A plug-in handle needs a hollow spigot that seals water at 150 bar and 50 °C, holds 1,425 N on a latch and takes 15 N m of levering. Measured from its tip, it enters a socket with an 11 mm seal bore and, further up, a 22.2 mm guide; the latch is a steel plate from 18.25 to 20.75 mm whose edge comes within 8.1 mm of the axis and which must be pushed aside on the way in. From 23.5 to 48.2 mm it sits in a 16.1 mm bore of the PA6-GF30 neck, to which it must be joined watertight for good, in 20,000 products a year. From the floor of that bore a 7.9 mm nipple reaches 2.3 mm down into the spigot; around it the neck has room for the joint up to 52.2 mm.

The neck's material settles this one's: PA6-GF30 welds to itself. A tongue on the upper end, 3.6 mm high with flanks of 14 degrees, is spin welded into the neck, and two flats 14.8 mm apart take the welder's driver. The model shows the tongue as moulded, with the stock that melts: 0.12 mm on each flank. The neck's groove is moulded as much tighter, which gives about 1 mm of collapse; without the tongue's stock it would be only 0.5 mm. The 16 mm shank fills its seat in the neck and so takes the bending.

A 22 mm collar, 2.5 mm thick, ends 18 mm from the tip, just under the latch. A 35 degree ramp before it pushes the latch aside. The 10.8 mm tip has 0.2 mm of play and a groove for an O-ring with a backup ring.

The bore grows from 5 mm at the tip to 8.2 mm, so one core pin forms it. The gate lies on a flat 0.7 mm deep on the collar, clear of the guide. The collar's root is the most stressed place and needs a pulse test. Filled nylon cracks from a notch, so the root has a radius of 0.3 mm, round the shank and along the flats. Under load the collar rises 0.25 mm onto the latch, and round the shank that radius reaches 8.3 mm from the axis, under the latch's edge at 8.1 mm. So the spin weld must stop with one of the two flats toward the latch, where the radius reaches only 7.7 mm.

The model, in FreeCAD:

```python
"""Neck spigot. A piece of its own, so that the neck keeps an even wall. Its shank takes the bending, and the tongue on its end is spin welded.

It is drawn as moulded, with the stock that melts into beads, for which the neck has traps over and beside the tongue. The tip lies at Z = -60 and points down"""

import math
import FreeCAD as App
import Part
from FreeCAD import Vector

GATE_FLAT = 0.7  # a gate on a face that fits is sunk so far, for its vestige
PLUG_PLAY = 0.2
SEAL_D, LIP_D, COLLAR_D, SHANK_D = 11, 10.1, 22, 16
TIP_D, SPIGOT_ROOM = SEAL_D - PLUG_PLAY, 1.35
SPIGOT_SEAL, SPIGOT_CONE, SPIGOT_COLLAR, SPIGOT_LAND, SPIGOT_L = (1.8, 5.5), 9, (15.5, 18), 23.5, 33
RAMP_ANGLE = 35
RAMP_D = 14.6
SOCKET_TOP = -27
NECK_TIP = SOCKET_TOP - SPIGOT_L
SPIGOT_BORE = (5, 7.6, 8.2)
WELD_S = -9
WELD_H = 3.6
WELD_R = 6.1
WELD_TIP_W = 1.2
WELD_FLANK = 14
WELD_STOCK = 0.12  # on each flank of the tongue; it melts in the weld
SPIN_FLATS = 14.8
ROOT_R = 0.3


def lathe(profile):
    """Revolves a profile of (radius, height) about the Z axis."""
    points = [Vector(r, 0, z) for r, z in profile]
    section = Part.Face(Part.makePolygon(points + points[:1]))
    return section.revolve(Vector(0, 0, 0), Vector(0, 0, 1), 360)


def from_tip(points, tip, way):
    """Places a profile that is measured from a spigot's tip; way is the direction in which the tip points."""
    return [(r, tip - way * t) for r, t in points]


RAMP_START = SPIGOT_COLLAR[0] - (COLLAR_D - RAMP_D) / 2 / math.tan(math.radians(RAMP_ANGLE))
TIP_PROFILE = [(LIP_D / 2 - 0.4, 0), (LIP_D / 2, 0.8), (LIP_D / 2, SPIGOT_SEAL[0]), *[(SEAL_D / 2 - SPIGOT_ROOM, t) for t in SPIGOT_SEAL], (TIP_D / 2, SPIGOT_SEAL[1])]
COLLAR_PROFILE = [(TIP_D / 2, SPIGOT_CONE), (RAMP_D / 2, RAMP_START), *[(COLLAR_D / 2, t) for t in SPIGOT_COLLAR]]


def weld_tongue(low, stock=0.0):
    """The section of the weld's tongue, from the height low on its outer flank, over its tip, to the same height inside."""
    tip = WELD_TIP_W / 2 + stock
    root = tip + (WELD_S - low) * math.tan(math.radians(WELD_FLANK))
    return [(WELD_R + root, low), (WELD_R + tip, WELD_S), (WELD_R - tip, WELD_S), (WELD_R - root, low)]


(tip, waist, end), shank, shoulder = (d / 2 for d in SPIGOT_BORE), SHANK_D / 2, WELD_S - WELD_H
tongue = [(shank, shoulder - 0.2), (shank - 0.2, shoulder), *weld_tongue(shoulder, WELD_STOCK)]
inside = [(waist, SPIGOT_COLLAR[0] - 2), (tip + 0.1, SPIGOT_CONE), (tip, 0)]
collar_top = NECK_TIP + SPIGOT_COLLAR[1]
head = lathe([(0, NECK_TIP), *from_tip(TIP_PROFILE + COLLAR_PROFILE, NECK_TIP, -1), (0, collar_top)])

# The shank starts 1 mm inside the collar
stem = lathe([(0, collar_top - 1), (shank, collar_top - 1), *tongue, (0, shoulder)])
flat_top = NECK_TIP + SPIGOT_LAND - 1
for y in (SPIN_FLATS / 2, -SPIN_FLATS / 2 - 1):  # two flats for the welder's driver
    stem = stem.cut(Part.makeBox(shank, 1, flat_top - collar_top + 2, Vector(-shank / 2, y, collar_top - 2)))
spigot = head.fuse(stem)

# The collar's root is rounded, since the filled nylon cracks from a notch
root = [e for e in spigot.Edges if all(abs(v.Z - collar_top) < 0.01 and math.hypot(v.X, v.Y) < shank + 0.01 for v in e.Vertexes)]
spigot = spigot.makeFillet(ROOT_R, root)

bore = lathe([(0, shoulder), (end, shoulder), *from_tip(inside, NECK_TIP, -1), (0, NECK_TIP)])
spigot = spigot.cut(bore)

# a flat on the collar keeps the gate off the socket's bore
spigot = spigot.cut(Part.makeBox(COLLAR_D, 2 * COLLAR_D, SPIGOT_L, Vector(COLLAR_D / 2 - GATE_FLAT, -COLLAR_D, NECK_TIP)))

result = spigot
Part.show(result)
```
